At the end of each spraying drone arm we need a housing that carries the motor and shelters its speed controller. Datum: the rotor's axis and the arm tube's axis.

The tube, 39.9 mm, ends 54 mm from the rotor's axis, with horizontal cross holes at 66 mm. Through it come two 4.5 mm power leads, a 3 mm signal lead and the 8 mm spray hose, which goes on down through the cover. The motor's foot, 62 mm across, stands 27 mm above the tube's axis, with four M4 threads on a 52 mm circle; a 15 mm washer and a screw head hang below its middle. The spinning bell is 107 mm across and starts 3 mm above the foot's seat. Three phase leads rise 40 mm outboard. The controller, 50 × 44 × 14 mm, has two M3 threads 38 mm apart in its metal back and must shed heat: 25 A steady, 75 A for seconds. A 28 mm wide lamp faces outward. A cover, 105 mm across, closes the underside 25 mm below the tube's axis, with four screws on a 93 mm circle.

Thrust 190 N, torque 7.5 N m. 1,600 a year.

Cup, tube clamp and heat sink in one piece, at 1,600 a year, point to die-cast A380. The cup is open below, so one core forms it; walls are 1.8 to 2.6 mm with 1° of draft, and the deck under the motor is 2.5 mm.

The controller needs a flat to cool against. The left flank is therefore flat inside, and five grooves outside leave ribs in the rotor's wash; the right flank is formed alike. The wall between controller and grooves is only 2.3 mm. A slide for each flank forms the ribs.

The tube's seat is cast with stock and bored to 40 mm over its full 48 mm, as it takes 190 × 0.102 = 19 N m at its mouth. A slit on top and two M4 screws through an ear close it, and cross screws stop the tube from turning. The deck has a 24 mm hole for the shaft's end screw and a 13 mm one for the phase leads. The lamp's window is open at the bottom, so the lamp slides up into it before the cover goes on.

CAD program (build123d, mm):

```python
"""Motor mount."""

import math
from functools import cache
from build123d import *

M3_CLEAR = 3.4
M4_CLEAR = 4.5
DRAFT, LEAD_IN = 1.5, 0.5
TUBE_D = 40
CROSS_SCREW = 3
POD_R, POD_BORE_R, POD_BOTTOM, POD_DECK, DECK_T, POD_DRAFT = 53, 50.8, -25, 27, 2.5, 1
CLAMP_MOUTH, CLAMP_STOP, CLAMP_D, CLAMP_WAY = -102, -54, 47, 30
CLAMP_EAR, CLAMP_EAR_TOP, CLAMP_SLIT, CLAMP_SCREWS, CLAMP_SCREW_Z = (38, 14), 33, 2.5, (-92, -72), 28
CLAMP_DOWEL = -66
COVER_SCREW_R = 46.5
DECK_HOLE_D = 24
PHASE_HOLE = (40, 13)
FLANK_Y, FLANK_WALL, GROOVES, GROOVE_PITCH, GROOVE_W, GROOVE_Z, RIB_DRAFT = 42.5, 2.3, 5, 9.6, 6.6, 1, 3  # cooling ribs on both flanks
ESC_SCREW_X = 19
LAMP_W, LAMP_TOP, LAMP_LIP, BEZEL_RISE, BEZEL_TOP, BEZEL_ANGLE = 28, 0, 2.5, 2, 9, 46
BASE_SCREW_R = 26
UP = (Align.CENTER, Align.CENTER, Align.MIN)


def tan(degrees):
    return math.tan(math.radians(degrees))


def polar(r, degrees):
    return r * math.cos(math.radians(degrees)), r * math.sin(math.radians(degrees))


def ring_of(r, count=4, start=45):
    return [polar(r, start + 360 * k / count) for k in range(count)]


def mirrored(half):
    return [*half, *((-x, y) for x, y in reversed(half))]


def outline(points, plane=Plane.XY):
    """A face through corners (x, y) or (x, y, radius)."""
    if sum(a[0] * b[1] - b[0] * a[1] for a, b in zip(points, points[1:] + points[:1])) < 0:
        points = points[::-1]
    with BuildSketch(plane) as s:
        Polygon(*(p[:2] for p in points), align=None)
        for x, y, r in (p for p in points if len(p) == 3):
            fillet(s.vertices().sort_by_distance((x, y, 0))[0], r)
    return s.sketch


def section(outside, inside=None):
    """Half the section of a turned piece, from its (radius, z) lines."""
    inside = inside or [(0, outside[0][1]), (0, outside[-1][1])]
    return outline([*outside, *reversed(inside)], Plane.XZ)


def rod(start, way, d, length):
    return Solid.make_cylinder(d / 2, length, Plane(start, z_dir=way))


def facing(point, way, x=None):
    """A place whose z axis points along way."""
    return Plane(point, x_dir=x, z_dir=way).location


CLAMP_EAR_X = CLAMP_MOUTH + 1 + CLAMP_EAR[0] / 2
COVER_SCREWS = ring_of(COVER_SCREW_R)
ESC_SCREWS = [(ESC_SCREW_X, 0), (-ESC_SCREW_X, 0)]
FLANK = facing((0, FLANK_Y - FLANK_WALL, GROOVE_Z), (0, -1, -tan(POD_DRAFT)), (1, 0, 0))  # the flat inside of the left flank


def pod_room():
    top = POD_DECK - DECK_T
    with BuildPart() as p:
        revolve(section([(POD_BORE_R, POD_BOTTOM), (POD_BORE_R - (top - POD_BOTTOM) * tan(POD_DRAFT), top - 1.5), (POD_BORE_R - 2.5, top)]), Axis.Z)
        for a in (0, 180):
            split(bisect_by=Plane(Rot(0, 0, a) * FLANK))
    return p.part


def flank_grooves():
    """The gaps between the ribs of the left flank."""
    floor, mouth = GROOVE_W / 2, GROOVE_W / 2 + (POD_R + 1 - FLANK_Y) * tan(RIB_DRAFT)
    with BuildPart() as p:
        with BuildSketch(Plane.YZ):
            with Locations((0, GROOVE_Z)), GridLocations(0, GROOVE_PITCH, 1, GROOVES):
                add(outline([(FLANK_Y, -floor, 0.5), (POD_R + 1, -mouth), (POD_R + 1, mouth), (FLANK_Y, floor, 0.5)]))
        extrude(amount=POD_R, both=True)
    return p.part


def lamp_bezel():
    lean = tan(POD_DRAFT)
    face = [(POD_R + BEZEL_RISE + POD_BOTTOM * lean, POD_BOTTOM), (POD_R + BEZEL_RISE, 0), (POD_R + BEZEL_RISE - 0.2, BEZEL_TOP / 2), (POD_R - 1, BEZEL_TOP)]
    with BuildPart() as p:
        revolve(outline([(POD_R - 1, POD_BOTTOM), *face], Plane.XZ).rotate(Axis.Z, -BEZEL_ANGLE / 2), Axis.Z, BEZEL_ANGLE)
        add(lamp_window(LAMP_W / 2 + LAMP_LIP + 0.2), mode=Mode.SUBTRACT)
    return p.part


def clamp_core():
    """The slide's core: the tube's seat with its machining stock, and the cable way."""
    profile = [(CLAMP_MOUTH, 0), (CLAMP_MOUTH, 19.7), (CLAMP_STOP - 0.5, 19), (CLAMP_STOP - 0.5, CLAMP_WAY / 2 + 0.2),
               (-44, CLAMP_WAY / 2 - 0.2), (-44, 0)]
    with BuildPart() as p:
        revolve(outline(profile), Axis.X)
    return p.part


def lamp_window(half):
    with BuildPart() as p:
        extrude(outline(mirrored([(half + 1, POD_BOTTOM), (half, LAMP_TOP)]), Plane.YZ.offset(44)), 12)
    return p.part


@cache
def mount_casting():
    lean = tan(POD_DRAFT)
    with BuildPart() as room:
        add(pod_room())
        with Locations(*((*at, POD_BOTTOM) for at in COVER_SCREWS)):
            Cone(3.2, 4.1, POD_DECK - POD_BOTTOM, align=UP, mode=Mode.SUBTRACT)
        with BuildSketch(Plane.XY.offset(POD_BOTTOM)):
            with PolarLocations(COVER_SCREW_R + 3, 4, 45):
                Rectangle(6, 6.3)
        extrude(amount=POD_DECK - POD_BOTTOM, taper=-POD_DRAFT, mode=Mode.SUBTRACT)
    with BuildPart() as p:
        revolve(section([(POD_R + POD_BOTTOM * lean, POD_BOTTOM), (POD_R, 0), (POD_R - POD_DECK * lean, POD_DECK - 1), (POD_R - 1.5, POD_DECK)]), Axis.Z)
        add(rod((CLAMP_MOUTH, 0, 0), (1, 0, 0), CLAMP_D, -CLAMP_MOUTH - 40))
        with BuildSketch(Plane.XY.offset(CLAMP_EAR_TOP)):
            with Locations((CLAMP_EAR_X, 0)):
                RectangleRounded(CLAMP_EAR[0] - 1, CLAMP_EAR[1] - 0.2, 2)
        extrude(amount=-15, taper=-POD_DRAFT)
        add(lamp_bezel())
        add(room.part, mode=Mode.SUBTRACT)
        add([flank_grooves().rotate(Axis.Z, a) for a in (0, 180)], mode=Mode.SUBTRACT)
        add(clamp_core(), mode=Mode.SUBTRACT)
        add(lamp_window(LAMP_W / 2), mode=Mode.SUBTRACT)
        with BuildSketch(Plane.XY.offset(15)):
            with Locations((CLAMP_EAR_X - 2, 0)):
                SlotOverall(CLAMP_EAR[0] + 12, CLAMP_SLIT - 0.4)
        extrude(amount=CLAMP_EAR_TOP - 14, taper=-DRAFT, mode=Mode.SUBTRACT)
        for x, d in ((0, DECK_HOLE_D), PHASE_HOLE):
            with Locations((x, 0, POD_DECK - DECK_T)):
                Cone(d / 2, d / 2 + 0.15, DECK_T, align=UP, mode=Mode.SUBTRACT)
    return p.part


with BuildPart() as p:
    add(mount_casting())
    add(rod((CLAMP_MOUTH, 0, 0), (1, 0, 0), TUBE_D, CLAMP_STOP - CLAMP_MOUTH), mode=Mode.SUBTRACT)
    with Locations(facing((CLAMP_MOUTH, 0, 0), (1, 0, 0))):
        Cone(TUBE_D / 2 + LEAD_IN, TUBE_D / 2 - LEAD_IN, 2 * LEAD_IN, align=UP, mode=Mode.SUBTRACT)
    for x in CLAMP_SCREWS:
        add(rod((x, -20, CLAMP_SCREW_Z), (0, 1, 0), M4_CLEAR, 40), mode=Mode.SUBTRACT)
    add(rod((CLAMP_DOWEL, -30, 0), (0, 1, 0), CROSS_SCREW, 60), mode=Mode.SUBTRACT)
    with Locations(*ring_of(BASE_SCREW_R)):
        Hole(M4_CLEAR / 2)
    with Locations(FLANK), Locations(*ESC_SCREWS):
        Cylinder(M3_CLEAR / 2, 4 * FLANK_WALL, mode=Mode.SUBTRACT)
    with Locations(*((*at, POD_BOTTOM) for at in COVER_SCREWS)):
        Cylinder(3 / 2, 9, align=UP, mode=Mode.SUBTRACT)

result = p.part
```
